A 16 mm aluminium tube slides 50 mm in and out of a forearm at 13 mm/s, and this piece is its front bearing. It sits in 19.7 mm holes through three parts in a row: a 2 mm face plate, a 6 mm head and a 7 mm sleeve wall, the last with a recess of 22.4 diameter and 2 deep on the side toward the head. At full reach the overhanging hand presses about 32 N across it; it runs dry, indoors, must not creep out with the tube, and one is needed a year.

Acetal runs dry on aluminium, and the load is light: 32 N over 16 x 15 mm is 0.13 MPa on average. I use the full 15 mm of the stack, so that the bush lines all three holes. Its length isn't what limits the tube's tilt: 0.2 mm of play over 15 mm would allow 0.8°. The carriage on the tube's rear end, which has 0.4 mm of play a side in the sleeve and ends 56 mm behind the bush's front at full reach, stops it sooner, at (0.1 + 0.4)/56, or about 0.5°.

The bore is 16.2, so the tube has 0.2 mm of play. The outside is 19.5, which drops into the holes and leaves a wall of 1.65 mm. A flange 22 across and 2 thick, 8 mm from the front end, fills the recess; once the head is screwed on, the bush can't move either way and needs no glue. The outer end edges have 0.3 mm chamfers to lead it in.

It is turned in one chucking, so that bore and seats run true to each other.

The model, in FreeCAD:

```python
"""Guide bush. Along z from its front end; the flange is caught between the spine's head and the sleeve."""

import FreeCAD as App
import Part
from FreeCAD import Vector

THIN = 2
POST_FRONT = -39
POST_BACK = -33
FACE_FRONT = POST_FRONT - THIN
BUSH_OD, BUSH_BORE, BUSH_L, BUSH_FLANGE, BUSH_FLANGE_T = 19.5, 16.2, 15, 22, 2
BUSH_FLANGE_AT, BUSH_CHAMFER = POST_BACK - FACE_FRONT, 0.3

bush = Part.makeCylinder(BUSH_OD / 2, BUSH_L)
bush = bush.makeChamfer(BUSH_CHAMFER, [e for e in bush.Edges if isinstance(e.Curve, Part.Circle)])
flange = Part.makeCylinder(BUSH_FLANGE / 2, BUSH_FLANGE_T, Vector(0, 0, BUSH_FLANGE_AT))
bush = bush.fuse(flange).removeSplitter()
bush = bush.cut(Part.makeCylinder(BUSH_BORE / 2, BUSH_L))

result = bush
Part.show(result)
```
